A UAV's silencer sticks out sideways through a window in its plastic engine cowling. The silencer can reach about 250 °C in a ground run, and the plastic must not soften.

Datum: the silencer's axis; angles from straight ahead, upward positive.

- Silencer: 120 mm in diameter. Its inner end plate is level with the cowling's skin, within about 20 mm.
- Window edges: 82 mm below the axis, 93 behind, 99 ahead, 114 above.
- An intake pipe, 45 mm thick, passes 58 mm ahead of the axis and 77 above it. From about 10 mm inboard of the end plate, a throttle body 60 mm square takes its place, on the same centre. Both need free room.
- Three tabs on the end plate, 10 mm wide, reach a radius of 68.2 mm at −47°, −135° and −223°. They carry the part.
- Vibration, rain, propeller wash.
- 12 a year.

Air is the insulator here, so the shield is a single thin sheet with a gap on both sides. Its inner face lies at a radius of 68.5 mm, 8.5 mm off the silencer and just over the tabs. Outside, 12.5 mm remain to the window's nearest edge, below.

A full ring would pass within 5 mm of the intake pipe, and its inboard part would cut into the throttle body. The arc therefore covers 220°, from just below straight ahead, round underneath and behind, and stays open at the top front where the pipe runs. Each end runs on straight for 8 mm.

The sheet is 1 mm stainless steel 304, left bright so that it reflects heat. It is laser-cut as a plain strip, 70 mm wide and about 281 mm long, and rolled. The width lets it reach some way inside and outside the cowling's skin. It weighs about 0.16 kg, little for three welds to hold.

The part in CadQuery (millimetres):

```python
"""Heat shield. Bright sheet, rolled; it starts level at the origin and curves down.

The silencer's axis runs along y, at x = 8 and z = -69. Once fitted, z points 25 degrees below straight ahead.
"""

import math
import cadquery as cq

SHIELD_R = 69
SHIELD_T = 1
SHIELD_W = 70
SHIELD_SWEEP = 220
SHIELD_FLAT = 8


def arc_point(angle):
    """Point (x, z) on the arc, after it has curved down by angle degrees."""
    a = math.radians(angle)
    return SHIELD_FLAT + SHIELD_R * math.sin(a), SHIELD_R * (math.cos(a) - 1)


end = math.radians(SHIELD_SWEEP)
path = (
    cq.Workplane("XZ")
    .moveTo(0, 0)
    .lineTo(SHIELD_FLAT, 0)
    .threePointArc(arc_point(SHIELD_SWEEP / 2), arc_point(SHIELD_SWEEP))
    .line(SHIELD_FLAT * math.cos(end), -SHIELD_FLAT * math.sin(end))
)

result = cq.Workplane("YZ").rect(SHIELD_W, SHIELD_T).sweep(path)
```
